Flaps, ailerons, rudders and elevators on an uncrewed aircraft all share one cross-section. One common rib should hold their skin in shape and turn on the hinge rod.

Origin at the hinge axis, y aft, in mm:

- The outer skin has a round nose of radius 20 about the axis and two flat sides that would meet at y 122. It is 0.4 thick and is bonded to the rib with a 0.15 glue line.
- The rod is 4 in diameter. A flanged plastic bush, 5.5 outside and 4 long with a 9.5 flange, is pressed into the rib.
- Some ribs go in from the front, through slots 30 wide in the skin's nose.
- Load at the axis: about 40 N. Movement up to 35°.
- Outdoors, in rain.
- 720 a year.

At 720 a year from one outline, a flat part cut from sheet is the cheapest answer: 6061-T6, 3 mm thick, laser-cut and anodised black.

Aluminium rather than plywood, because the bush is a press fit. The 5.5 mm seat is reamed after cutting, since a laser edge is too rough to hold it. Bearing pressure is only 40 / (5.5 x 3) = 2.4 MPa, so 3 mm is there to grip the bush and to give the glue an edge.

The outline is the skin's inside less the glue line: a nose of radius 19.45 and two straight flanks. It stops at y 90, where it is 9.5 mm high. Beyond that the two sides of the skin are close enough to support each other. A slot 36 x 10 takes out weight and leaves at least 5.4 mm beside it. The rib is flat and alike on both faces, so the bush can go in from either side.

The part in build123d (millimetres):

```python
"""Surface rib."""

import math
from build123d import *

BOND = 0.15  # glue line
WEDGE = 122
TAIL_WALL = 0.4
NOSE_R = 20
HINGE_PLATE = 3
BUSH_SEAT = 5.5
HORN_HOLE = 3.1
ARM = 48


def window(x0, x1, y0, y1, radius=0):
    with BuildSketch() as sketch:
        with Locations(((x0 + x1) / 2, (y0 + y1) / 2)):
            RectangleRounded(abs(x1 - x0), y1 - y0, radius) if radius else Rectangle(abs(x1 - x0), y1 - y0)
    return sketch.sketch


def wedge(wall):
    """A control surface's section about its hinge, as (y, z)."""
    r, slope = NOSE_R - wall, math.asin(NOSE_R / WEDGE)
    touch = Vector(r * math.sin(slope), r * math.cos(slope))
    with BuildSketch() as sketch:
        with BuildLine():
            ThreePointArc(touch, (-r, 0), (touch.X, -touch.Y))
            Polyline(touch, (r / math.sin(slope), 0), (touch.X, -touch.Y))
        make_face()
    return sketch.sketch


horn = False
lean = 0

with BuildPart() as rib:
    with BuildSketch(Plane.YZ):
        add(wedge(TAIL_WALL + BOND))
        add(window(-NOSE_R, WEDGE - 32, -30, 30), mode=Mode.INTERSECT)
        if horn:
            Polygon((4.5, -ARM - 4), (24, -22), (24, -10), (6, -10), (6, -24), (-4.5, -ARM + 4), align=None, rotation=lean)
            with Locations(Vector(0, -ARM).rotate(Axis.Z, lean)):
                Circle(6.5)
                Circle(HORN_HOLE / 2, mode=Mode.SUBTRACT)
        Circle(BUSH_SEAT / 2, mode=Mode.SUBTRACT)
        with Locations((42, 0)):
            SlotOverall(36, 10, mode=Mode.SUBTRACT)
    extrude(amount=HINGE_PLATE / 2, both=True)

result = rib.part
```
